This part carries a bench robot arm and lets its supply cable in. Datum: centre of the underside, z up, x toward the cable.

- Below: a plate with M8 threads on a 132 mm circle at 45°, and 8 mm dowels standing 7 mm proud at (−10, ±60).
- Above: a 103.96 mm spigot whose end seats at z = 82.5. It has a 3 mm dowel hole at y = 47.4 and sixteen radial M4 threads at z = 90.3, the first 11.25° from x. The turning joint begins at z = 96.5.
- Cable gland: M20 × 1.5 along x at z = 21, with a 30 mm washer.
- Inside: terminals within a 50 mm radius, wiring out to 60 mm along x, and an M4 earth screw.
- Underneath: a removable 2.5 mm cover on eight M3 screws at (±34, ±51.5) and (±51.5, ±34), over foam to be squeezed to 2 mm.

Loads: 204 N m tilting and 204 N m twisting. IP66. 1,000 a year.

The load is modest: 204 / 0.132 = 1.5 kN on the worst bolt, when the arm leans along a diagonal of the four. Sealing and room decide the shape, so I cast it hollow in A356, in a permanent mould. The cavity opens downward, so a steel core can form it; a slide forms the gland's boss.

The body flares from 116 mm at the top to 150 mm at the base, which puts the bolts outside the wiring room. Each bolt stands in an open pocket on a seat milled at z = 23, with about 9 mm of metal behind it.

The upper lip is 4.5 mm thick and bored to 104 mm, with a ledge at z = 82.5 and countersinks for the radial screws. Underneath, the cover's seats are 4.5 mm deep, which keeps cover and screw heads off the plate. A rebate 2 mm deeper holds the foam. One dowel enters a round hole and the other a slot, so their spacing cannot bind.

CAD program (CadQuery, mm):

```python
"""Foot."""

from math import cos, pi, radians, sin, sqrt, tan
import cadquery as cq

SHOULDER_HEIGHT, SHOULDER_OFFSET = 167.5, 144.8
GASKET_GAP = 2
BAND_GAP = 0.5
LEDGE_DEPTH = 2.2  # under a lip's shoulder
LEAD_IN = 0.4
STOCK = 1.2  # machining allowance on castings
PITCH = {3: 0.5, 4: 0.7}
CLEAR = {4: 4.5, 8: 8.4}


class Large:
    """J1 to J3. The origin is where the neck's axis (+x) meets the joint's; the cap is at +z, the output at -z."""
    r, end, neck = 58, -71, 62
    mate = neck - SHOULDER_OFFSET  # shoulder of the piece that the output carries
    lip_r = 56.5
    # everything from here on lies inside
    spigot_r, ledge_r, ledge = 52, 44, 7
    lock_d, lock_count, lock_z = 4, 16, 5.6
    dowel_d, dowel_length, dowel_r = 3, 8, 47.4


class FOOT:
    r, rim, waist, bolt_r = 75, 24, (62.5, 54), 66
    pocket_r, pocket_back, pocket_mouth, pocket_blend, floor_blend, draft = 58.9, 12, 26, 5, 2, 1.5
    dowels, dowel_d, dowel_depth, slot = ((-10, -60), (-10, 60)), 8, 10, 8.5
    gland_z, boss_r, boss_x, boss_draft = 21, 17, 75.5, 3
    room_r, lobe_r, recess_r, recess, recess_corner = 50, 64, 69, 4.5, 4.5
    screw_at, pad = (34, 51.5), 6.4


class EARTH:
    r, angle, sunk = 54, 75, 4


def turned(*corners):
    """Revolves an outline of (radius, z) about z."""
    return cq.Workplane("XZ").polyline(corners).close().revolve(360, (0, 0, 0), (0, 1, 0))


def polar(r, angle, z=0):
    return r * cos(radians(angle)), r * sin(radians(angle)), z


def spaced(count):
    return [180 / count + 360 / count * k for k in range(count)]


def radial(r, angles, z):
    return [cq.Location((0, 0, 0), (0, 0, 1), a) * cq.Location((r, 0, z), (0, 1, 0), 90) for a in angles]


def from_below(x, y, z=0):
    return cq.Location((x, y, z), (1, 0, 0), 180)


def holes(places, d, depth, kind="drill", sink=0, counterbore=(), fine_pitch=0):
    """Cutters for like holes. Each place is a mouth, with z out of the metal; depth is that of the full diameter or the thread."""
    r = d / 2
    # diameter of the drill, and how deep its point goes
    if kind == "tap":
        pitch = fine_pitch or PITCH[d]
        drill_d, drill_depth = round(d - pitch, 2), depth + 2 * pitch
    elif kind == "ream":
        drill_d, drill_depth = round(d - 0.1, 1), depth + 0.6
    else:
        drill_d, drill_depth = d, depth
    point = drill_depth + drill_d / 2 / tan(radians(59))

    wall = [(r, -depth)]
    if kind != "drill":
        wall += [(drill_d / 2, -depth), (drill_d / 2, -drill_depth)]
    mouth = [(r, 0.2)]
    if sink:
        mouth = [(sink / 2 + 0.2, 0.2), (r, r - sink / 2)]
    if counterbore:
        wide, deep = counterbore
        mouth = [(wide / 2, 0.2), (wide / 2, -deep), (r, -deep)]
    cutter = turned((0, 0.2), *mouth, *wall, (0, -point)).val()
    return cq.Compound.makeCompound([cutter.moved(place) for place in places])


FOOT_TOP = SHOULDER_HEIGHT + Large.mate
FOOT_SEAT = FOOT.rim - 1  # spot faces under the four bolts
COVER_SCREWS = [(i * x, j * y) for x, y in (FOOT.screw_at, FOOT.screw_at[::-1]) for i in (1, -1) for j in (1, -1)]
FOOT_REBATE = FOOT.recess + GASKET_GAP


def foot_flare(inset=0, bottom=0):
    rim_r = FOOT.r - FOOT.rim * tan(radians(FOOT.draft))
    return (
        cq.Workplane("XZ")
        .moveTo(rim_r - 0.6 - inset, FOOT.rim)
        .threePointArc((FOOT.waist[0] - inset, FOOT.waist[1]), (Large.r - inset, FOOT_TOP))
        .lineTo(0, FOOT_TOP)
        .lineTo(0, bottom)
        .lineTo(FOOT.r - inset - bottom * tan(radians(FOOT.draft)), bottom)
        .lineTo(rim_r - inset, FOOT.rim)
        .close()
        .revolve(360, (0, 0, 0), (0, 1, 0))
    )


def foot_recess(depth, pads=False):
    """The cover's recess, which dodges the four bolts and two dowels. The gasket's rebate in it leaves a pad under each pair of screws, on which the cover seats."""
    near, far = FOOT.screw_at
    corner = FOOT.recess_corner
    plan = (
        cq.Workplane("XY")
        .circle(FOOT.recess_r - corner)
        .extrude(depth)
        .cut(cq.Workplane("XY").polarArray(FOOT.bolt_r, 45, 360, 4).circle(8 + corner).extrude(depth))
        .cut(cq.Workplane("XY").pushPoints(FOOT.dowels).circle(6.5 + corner).extrude(depth))
    )
    if pads:
        width = FOOT.pad + 2 * corner
        plan = plan.cut(
            cq.Workplane("XY")
            .polarArray((far + near) / sqrt(2), 45, 360, 4)
            .slot2D((far - near) * sqrt(2) + width, width, 90)
            .extrude(depth)
        )
    return plan.faces("<Z").wires().toPending().offset2D(corner).extrude(depth, combine=False)


def foot_room():
    """Cored from below, with lobes between the bolt pockets"""
    low, ceiling = -2 * STOCK, FOOT_TOP - LEDGE_DEPTH - Large.ledge
    lobes = (
        cq.Workplane("XY", origin=(0, 0, low))
        .rect(2 * FOOT.r, 46)
        .workplane(offset=ceiling - low)
        .rect(2 * FOOT.r, 40)
        .loft()
        .intersect(foot_flare(FOOT.r - FOOT.lobe_r, low))
    )
    core = turned(
        (0, low), (FOOT.room_r + 0.5, low), (FOOT.room_r - 2, ceiling), (Large.ledge_r + 0.3, ceiling),
        (Large.ledge_r, FOOT_TOP - LEDGE_DEPTH), (0, FOOT_TOP - LEDGE_DEPTH),
    ).edges(cq.selectors.RadiusNthSelector(-2)).fillet(3)
    return lobes.union(core)


def foot_pocket():
    """The pocket over the first bolt."""
    lean = (FOOT_TOP - FOOT.rim) * tan(radians(1.1))

    def plan(more):
        back, mouth = FOOT.pocket_back + more, FOOT.pocket_mouth + more
        return [(56, -back), (FOOT.r, -mouth), (FOOT.r, mouth), (56, back)]

    def within(r, z):
        return lambda edge: (edge.positionAt(0.5) - cq.Vector(0, 0, z)).Length < r

    return (
        cq.Workplane("XY")
        .transformed(rotate=(0, 0, 45), offset=(0, 0, FOOT.rim))
        .polyline(plan(0)).close()
        .workplane(offset=FOOT_TOP - FOOT.rim)
        .polyline(plan(2)).close()
        .loft()
        .cut(turned((0, FOOT.rim), (FOOT.pocket_r, FOOT.rim), (FOOT.pocket_r - lean, FOOT_TOP), (0, FOOT_TOP)))
        .edges().filter(within(FOOT.pocket_r, (FOOT.rim + FOOT_TOP) / 2)).fillet(FOOT.pocket_blend)
        .edges("<Z").filter(within(FOOT.r - 1, FOOT.rim)).fillet(FOOT.floor_blend)
    )


def foot_holes():
    mouth = FOOT.rim + FOOT.floor_blend
    earth_x, earth_y, _ = polar(EARTH.r, EARTH.angle)
    return {
        "bolt holes": holes([cq.Location(polar(FOOT.bolt_r, a, mouth)) for a in spaced(4)], CLEAR[8], mouth + 0.3,
                            counterbore=(14, mouth - FOOT_SEAT)),
        "cover threads": holes([from_below(x, y, FOOT.recess) for x, y in COVER_SCREWS], 3, 7, "tap"),
        "earth thread": holes([from_below(earth_x, earth_y, FOOT_REBATE)], 4, EARTH.sunk + 8.5, "tap",
                              counterbore=(12, EARTH.sunk)),
        "locating hole": holes([from_below(*FOOT.dowels[0])], FOOT.dowel_d + 0.02, FOOT.dowel_depth, "ream"),
        "gland thread": holes(radial(FOOT.boss_x, [0], FOOT.gland_z), 20, 19, "tap", fine_pitch=1.5),
        "lock screws": holes(radial(Large.lip_r, spaced(Large.lock_count), FOOT_TOP + Large.lock_z), CLEAR[Large.lock_d],
                             Large.lip_r - Large.spigot_r + 0.5, sink=2.24 * Large.lock_d + 0.4),
        "dowel seat": holes([cq.Location((0, Large.dowel_r, FOOT_TOP - LEDGE_DEPTH))], Large.dowel_d,
                            Large.dowel_length / 2, "ream"),
    }


# the gland's boss
boss, taper = FOOT.boss_x - FOOT.room_r, tan(radians(FOOT.boss_draft))
gland_boss = cq.Solid.makeCone(
    FOOT.boss_r + boss * taper, FOOT.boss_r, boss, cq.Vector(FOOT.room_r, 0, FOOT.gland_z), cq.Vector(1, 0, 0)
)
foot = foot_flare().union(cq.Workplane(obj=gland_boss)).cut(foot_room())

pocket = foot_pocket()
for k in range(4):
    foot = foot.cut(pocket.rotate((0, 0, 0), (0, 0, 1), 90 * k))

# from the shoulder over the lip to the ledge
ledge_z = FOOT_TOP - LEDGE_DEPTH
lip_top = FOOT_TOP + Large.end - Large.mate - BAND_GAP
foot = foot.cut(
    cq.Workplane("XY", origin=(0, 0, ledge_z)).circle(Large.spigot_r).extrude(LEDGE_DEPTH + 1)
).union(
    turned((Large.lip_r, ledge_z), (Large.lip_r, lip_top), (Large.spigot_r + LEAD_IN, lip_top),
           (Large.spigot_r, lip_top - LEAD_IN), (Large.spigot_r, ledge_z))
)

foot = foot.cut(foot_recess(FOOT.recess)).cut(foot_recess(FOOT_REBATE, pads=True))
foot = foot.cut(
    cq.Workplane("XY")
    .pushPoints([FOOT.dowels[1]])
    .slot2D(FOOT.slot + 0.5, FOOT.dowel_d + 0.04, 90)
    .extrude(FOOT.dowel_depth)
)
for cutters in foot_holes().values():
    foot = foot.cut(cq.Workplane(obj=cutters))

result = foot
```
